One thyristor disc is clamped under an aluminium heat sink by a steel spring bar. Your part passes the force from the bar to the sink and keeps the disc in the middle. Datum: the sink's outer face.

- The sink's base has an 8 mm through hole. The disc seats 14.5 mm below the datum and has a centring hole 3.6 mm in diameter and 2 mm deep.
- The bar is 50 wide and 12 thick, and bolted down 95 mm to each side. Its ends come to rest on washers 2.5 mm above the datum. The force is right, 22 kN, when the bar has bowed 2.1 mm over your part.
- The bar must be free to rock, so that the load stays on the disc's axis.
- Fins leave a channel 64 mm wide.

The sink may reach 95 °C. 3,600 a year.

The height of the head sets the clamp force: 2.5 mm of washer plus 2.1 mm of bow makes 4.6 mm. A lathe holds that height well, so the pin is turned in one piece from toughened 42CrMo4 bar.

The head is 20 mm across. On the ring round the 8 mm hole, 22 kN presses with 83 MPa, which the aluminium can bear. The top slopes away by 1 mm from a flat 8 mm across, so the bar rocks close to the axis. The pressure on that flat is about 440 MPa, too much for mild steel.

The shank is 7.9 mm for the 8 mm hole and ends 1 mm short of the seat, so it never carries the load. A 3.4 mm tip goes on 1.3 mm past the seat into the disc's hole, clear of its 2 mm bottom.

The pin is tumbled and blackened, which adds almost nothing to its height.

The part in FreeCAD (millimetres):

```python
"""Centre pin. The spring bar rocks on its crown, over the puck's axis, and its tip centres the puck."""

import FreeCAD as App
import Part
from FreeCAD import Vector

SINK_BASE = 15
PUCK_HOLE = 3.6
SEAT = 0.5
GAUGE_WASHER, SPRING_BOW = (13, 24, 2.5), 2.1  # the bar has bowed to 22 kN (870 MPa) when its ends nip these washers
CENTRE_PIN_D, CENTRE_PIN_HEAD, CENTRE_PIN_CROWN, CENTRE_PIN_PROUD = 8, (20, GAUGE_WASHER[2] + SPRING_BOW), (8, 1), 1.3

seat, (head, height), (land, drop) = SEAT - SINK_BASE, CENTRE_PIN_HEAD, CENTRE_PIN_CROWN
shank_r, tip_r = (CENTRE_PIN_D - 0.1) / 2, (PUCK_HOLE - 0.2) / 2

crown = Part.makeCone(head / 2, land / 2, drop, Vector(0, 0, height - drop))
flange = Part.makeCylinder(head / 2, height - drop)
shank = Part.makeCylinder(shank_r, -(seat + 1), Vector(0, 0, seat + 1))
tip = Part.makeCylinder(tip_r, 1 + CENTRE_PIN_PROUD, Vector(0, 0, seat - CENTRE_PIN_PROUD))
pin = flange.multiFuse([crown, shank, tip]).removeSplitter()

result = pin
Part.show(result)
```
